A 5.2 kg laboratory pump is carried from room to room in one bare hand. We need the carrying handle for its top.

It stands on a flat 2 mm steel cover. Taking the middle of the handle's footprint as datum, the cover has two 5.5 mm holes 47 mm to the front and 47 mm to the back, and can be reached from inside before the case is shut. The flat part of the cover is 116 mm wide. Stay within 40 mm above it.

Design for a 100 N upward pull, about twice the weight, to cover a jerk. The handle is wiped daily with 70% ethanol. Quantity: 3,000 a year.

A bent flat bar does this job in one piece, with no joint to trap dirt. I choose 6063 aluminium, 20 × 8 mm, bent soft and then aged to T6. The 20 mm width spreads the load on the fingers, and 3.5 mm edge radii keep it from cutting in.

The legs stand on the 94 mm hole pitch and the top is 31 mm above the cover. That leaves 86 mm between the legs and 23 mm beneath, enough for bare fingers but not for thick gloves. The bends have a 9 mm inside radius, a little more than the bar's thickness.

Treated as a simple beam, 100 N at mid-span gives 100 × 94 / 4 = 2,350 N mm. With the rounded edges the section modulus is about 185 mm³, so the stress is 13 MPa.

Each foot is drilled 12 mm deep for an M5 thread, so the screws come from inside the cover and none show.

CAD program (CadQuery, mm):

```python
"""Handle."""

import cadquery as cq

HANDLE_PITCH = 94
HANDLE_H = 31
HANDLE_W = 20
HANDLE_T = 8
HANDLE_R = 13
HANDLE_EDGE = 3.5
HANDLE_TAP = 12


def rounds(places, d, z0, z1):
    """Plain holes, or pins, from z0 to z1."""
    return cq.Workplane("XY", origin=(0, 0, z0)).pushPoints(places).circle(d / 2).extrude(z1 - z0)


top = HANDLE_H - HANDLE_T / 2
path = (
    cq.Workplane("YZ")
    .moveTo(-HANDLE_PITCH / 2, 0)
    .lineTo(-HANDLE_PITCH / 2, top - HANDLE_R)
    .tangentArcPoint((-HANDLE_PITCH / 2 + HANDLE_R, top), relative=False)
    .lineTo(HANDLE_PITCH / 2 - HANDLE_R, top)
    .tangentArcPoint((HANDLE_PITCH / 2, top - HANDLE_R), relative=False)
    .lineTo(HANDLE_PITCH / 2, 0)
    .wire()
)
profile = cq.Sketch().rect(HANDLE_W, HANDLE_T).vertices().fillet(HANDLE_EDGE)

handle = (
    cq.Workplane("XY", origin=(0, -HANDLE_PITCH / 2, 0))
    .placeSketch(profile)
    .sweep(path)
    .cut(rounds([(0, -HANDLE_PITCH / 2), (0, HANDLE_PITCH / 2)], 5, 0, HANDLE_TAP))
)

result = handle
```
